- Side wall of an 800 long busway housing. It backs a stack of flat copper bars, takes their heat and is bolted to the earth bar.
- Datum: y = 0 on the face toward the bars, y positive outward; x and z from the middle.
- A bed of elastic resin, 1 thick, fills the gap between the bars and this face.
- Channels above and below seat it at z = ±64.5. Their holes for 6 mm rivets are at y = 14.5, x = ±75, ±225 and ±375. Hanger washers begin at y = 28.5.
- The earth bar has four raised seats, 16 across the top and 20 at the root, that reach y = 1. They are at z = 42, x = ±17.5 and ±52.5, each with an M6 stud pulling 9 kN.
- A fault presses 0.4 MPa outward over a height of 120. A 4 mm and a 2 mm copper bar (yield 250 MPa) bend with the wall.
- The seams must keep out dust and splashes.
- Quantity: 3,000 a year.

Hinged at its seats, the assembly bends with 24 x 64.5 - 0.4 x 60²/2 = 828 N·mm per mm. The wall and the two bars share this by stiffness. A 4 mm aluminium wall takes 35%, about 110 MPa against a yield of 170, and the thick bar sees 180. A 3 mm wall would push that bar to 225 of its 250, so I keep 4.

The shape is a C, extruded in 6063-T6. Its feet are 4.5 thick and reach y = 26.5, short of the washers. Each foot has six 6.2 holes, countersunk to 8.6 on the side away from the sole, where the rivet's tail is formed. A groove 4 x 1 in each sole, inside the rivets, holds sealant.

For the earth bar, four spot faces of 20, 1 deep, receive the raised seats. Each has a 6.6 hole for its stud, and 3 of wall remains under it.

The part in FreeCAD (millimetres):

```python
"""Earth web. The near web, to which the earth bar is bolted."""

import FreeCAD as App
import Part
from FreeCAD import Vector

LENGTH = 800
END = LENGTH / 2
WEB_H, WEB_ROOT_R, FOOT_T = 129, 2, 4.5
TOE_Y, TOE_R = 39, 1.5  # the outer edges of the feet; TOE_Y is from the housing's middle
WEB_T = 4
DIE_R = 0.4  # smallest corner of the extrusions
BEDDING_T = 1  # resin between the stack and this wall: it can lose or gain 0.6 by the wall's form, 0.25 by bars and film, and 0.1 by the rivets' holes
RIVET_HOLE = 6.2
RIVET_TAIL = 8.6
RIVET_Y, RIVET_PITCH, RIVETS = 27, 150, 6  # in each foot; RIVET_Y is from the housing's middle
GROOVE_LAND, GROOVE_W, GROOVE_DEPTH = 2, 4, 1  # for sealant in each sole, inside the rivets
BAR_T = 4
PE_T = 2  # earth bar of half section, from slit and deburred strip
FILM_T = 0.5  # four layers of half-lapped polyester shrink tape with their adhesive, class B
LINER_T = 0.5
LIVE = ["L3", "L2", "L1", "N"]  # from the earth bar inward, away from this wall
STACK_PITCH = BAR_T + 2 * FILM_T
PACK_T = len(LIVE) * STACK_PITCH
STACK_Y = (PE_T + PACK_T) / 2 + LINER_T  # the faces of the stack, with its earth bar
WEB_Y = STACK_Y + BEDDING_T
FOOT_W = TOE_Y - WEB_Y
STUD_Z = 42
STUD_PITCH = 35
STUDS = 4
EMBOSS_D, EMBOSS_H = 16, 2  # the flat top; its wall falls at 45 degrees
SPOT_D, SPOT_DEPTH = EMBOSS_D + 2 * EMBOSS_H, EMBOSS_H - BEDDING_T
SCREW_CLEAR = 6.6


def round_corners(corners):
    """Closed wire through square corners, each given as its point and radius."""
    edges = []
    for i, (point, radius) in enumerate(corners):
        before = corners[i - 1][0]
        after, after_radius = corners[(i + 1) % len(corners)]
        start = point + (before - point).normalize() * radius
        end = point + (after - point).normalize() * radius
        centre = start + end - point
        middle = centre + (point - centre).normalize() * radius
        after_start = after + (point - after).normalize() * after_radius
        edges.append(Part.Arc(start, middle, end).toShape())
        edges.append(Part.LineSegment(end, after_start).toShape())
    return Part.Wire(edges)


def web_section():
    sole = WEB_H / 2
    groove_end, groove_z = GROOVE_LAND + GROOVE_W, sole - GROOVE_DEPTH
    half = [
        (WEB_T, sole - FOOT_T, WEB_ROOT_R),  # root
        (FOOT_W, sole - FOOT_T, TOE_R),  # shoulder
        (FOOT_W, sole, DIE_R),  # toe
        (groove_end, sole, DIE_R),
        (groove_end, groove_z, DIE_R),
        (GROOVE_LAND, groove_z, DIE_R),
        (GROOVE_LAND, sole, DIE_R),
        (0, sole, DIE_R),
    ]
    corners = [(Vector(-END, y, z), r) for y, z, r in half]
    corners += [(Vector(-END, y, -z), r) for y, z, r in reversed(half)]
    return Part.Face(round_corners(corners))


def make_web():
    """C-section that backs the stack; y = 0 is its inner face."""
    web = web_section().extrude(Vector(LENGTH, 0, 0))
    sink_depth = (RIVET_TAIL - RIVET_HOLE) / 2  # 90 degree countersink
    holes = []
    for side in (-1, 1):
        down = Vector(0, 0, side)
        for i in range(RIVETS):
            x = (i - (RIVETS - 1) / 2) * RIVET_PITCH
            point = Vector(x, RIVET_Y - WEB_Y, side * (WEB_H / 2 - FOOT_T))
            holes.append(Part.makeCylinder(RIVET_HOLE / 2, FOOT_T, point, down))
            holes.append(Part.makeCone(RIVET_TAIL / 2, RIVET_HOLE / 2, sink_depth, point, down))
    return web.cut(holes)


web = make_web()
holes = []
for i in range(STUDS):
    point = Vector((i - (STUDS - 1) / 2) * STUD_PITCH, 0, STUD_Z)
    holes.append(Part.makeCylinder(SCREW_CLEAR / 2, WEB_T, point, Vector(0, 1, 0)))
    holes.append(Part.makeCylinder(SPOT_D / 2, SPOT_DEPTH, point, Vector(0, 1, 0)))

result = web.cut(holes)
Part.show(result)
```
